We need one frame member that does four jobs in a desk-top robot bird: hip, upright spine, cross-piece behind the controller, and waist. Take the centre of its main outer face as datum, x along it.

- Neighbours bolt flat to that face with M4 screws at x = ±8, ±24 and ±40, y = ±8.
- The controller case grips both ends, which must lie at x = ±50, with M4 screws at y = ±8, 5.5 mm behind the face. As the spine, the member stands on one end, held by screws in the same two places.
- Another member bolts against a long side at x = ±8, also 5.5 mm behind the face. No nut can be reached at the ends or at that side.
- In the hip, an 8 mm standoff fills the depth between the inside of the face and the neighbour it stands on.

Lifting the robot by its head pulls up to 45 N on one side screw. Pupils rebuild it often, indoors. Quantity: 40,000 a year.

One piece in four places justifies a stamping die at 40,000 a year. I fold a tray from 1.5 mm 5052-H32, which takes the 1.5 mm inside bend. It is 100 mm long and 30 mm wide. The depth is 9.5 mm, the 8 mm standoff plus one sheet.

All four sides fold up, so both the ends and the long sides offer a face to bolt to. The corners close to a 0.3 mm seam, which leaves no open sheet corner for a child's hand.

Where a nut can't be reached, M4 is tapped straight into the sheet: two threads in each end and two in each side. That is 1.5/0.7, about two turns, good for roughly 1 kN against the 45 N load. Tightening must stay under 0.7 N m.

At x = ±24 and ±40 the holes are slots that start at y = ±8 and wrap round the fold, so a screw can enter from the face or the side. Five 8 mm holes run down the middle. The piece is anodised after tapping.

CAD program (build123d, mm):

```python
"""Body channel."""

from math import cos, radians, sin
from build123d import *

GRID = 8
HOLE = 4.2  # passes M4
M4 = 4
SHEET = 1.5
BEND_R = 1.5
FOLD = SHEET + BEND_R
CHANNEL_W = 30
CHANNEL_H = 9.5
BODY_END, FOOT_END = 10, 8.5  # from the last slot to the end face
FLANGE_HOLE = 5.5  # from the web's outer face
CORNER_SEAM = 0.3  # between an end flange and the side flanges
END_TAB_W = CHANNEL_W - 2 * (SHEET + CORNER_SEAM)
MITRE_ANGLES = (10, 45)  # between these angles of its fold a side runs out to the end face; a pinhole relief stays where the folds meet
WINDOW_D = 8
STATION = 2 * GRID
BODY_STATIONS = 6


def polar(r, angle):
    return r * cos(radians(angle)), r * sin(radians(angle))


def beyond(point, r, angle):
    return point[0] + polar(r, angle)[0], point[1] + polar(r, angle)[1]


SIDES = (-1, 1)


def channel_layout(stations):
    """Length, and the x of the slots, of the tapped stations and of the large holes."""
    xs = [(k - (stations - 1) / 2) * STATION for k in range(stations)]
    end, tapped = (BODY_END, [-GRID, GRID]) if stations == BODY_STATIONS else (FOOT_END, [])
    return xs[-1] - xs[0] + 2 * end, [x for x in xs if x not in tapped], tapped, [x + GRID for x in xs[:-1]]


def u_section(width):
    with BuildSketch() as section:
        for wall, mode in ((0, Mode.ADD), (SHEET, Mode.SUBTRACT)):
            with Locations((0, CHANNEL_H + FOLD)):
                RectangleRounded(width - 2 * wall, 2 * (CHANNEL_H + FOLD - wall), FOLD - wall, mode=mode)
        Rectangle(width, 2 * CHANNEL_H, mode=Mode.INTERSECT)
    return section.sketch


def corner_mitres(length, end):
    """What is cut off one end of the web and the side folds, so that they close up to the end flange."""
    with BuildPart() as part:
        for x, angle in zip((length / 2 - FOLD, length / 2), MITRE_ANGLES):
            centre = (CHANNEL_W / 2 - FOLD, FOLD)
            half = [centre, beyond(centre, 4 * FOLD, angle - 90)]
            with BuildSketch(Plane.YZ.offset(end * x)):
                Polygon(*half[::-1], *[(-y, z) for y, z in half], align=None)
        loft(ruled=True)
    return part.part


stations = BODY_STATIONS

length, slots, tapped, windows = channel_layout(stations)
with BuildPart() as part:
    extrude(Plane.YZ * u_section(CHANNEL_W), amount=length / 2, both=True)
    for s in SIDES:
        add(corner_mitres(length, s), mode=Mode.SUBTRACT)
    extrude(Plane.XZ * u_section(length), amount=CHANNEL_W / 2 - FOLD, both=True)
    with BuildSketch(Plane.XY.offset(FOLD)):  # past their folds, the end flanges fill the room between the sides
        with GridLocations(length - SHEET, 1, 2, 1):
            Rectangle(SHEET, END_TAB_W)
    extrude(amount=CHANNEL_H - FOLD)
    with BuildSketch():
        with Locations(*[(x, 0) for x in windows]):
            Circle(WINDOW_D / 2)
        with Locations(*[(x, s * (GRID + CHANNEL_W / 4)) for x in slots for s in SIDES]):
            SlotCenterToCenter(CHANNEL_W / 2, HOLE, rotation=90)
        for x in tapped:
            with Locations((x, GRID), (x, -GRID)):
                Circle(HOLE / 2)
    extrude(amount=FLANGE_HOLE, mode=Mode.SUBTRACT)
    for s in SIDES:
        with BuildSketch(Plane.XZ.offset(s * CHANNEL_W / 2)):
            with Locations(*[(x, FLANGE_HOLE) for x in slots]):
                Circle(HOLE / 2)
            for x in tapped:
                with Locations((x, FLANGE_HOLE)):
                    Circle(M4 / 2)
        extrude(amount=-s * FOLD, mode=Mode.SUBTRACT)
        with BuildSketch(Plane.YZ.offset(s * length / 2)):
            with Locations((0, FLANGE_HOLE)):
                Circle(HOLE / 2)
                with GridLocations(2 * GRID, 1, 2, 1):
                    Circle(M4 / 2)
        extrude(amount=-s * FOLD, mode=Mode.SUBTRACT)

result = part.part
```
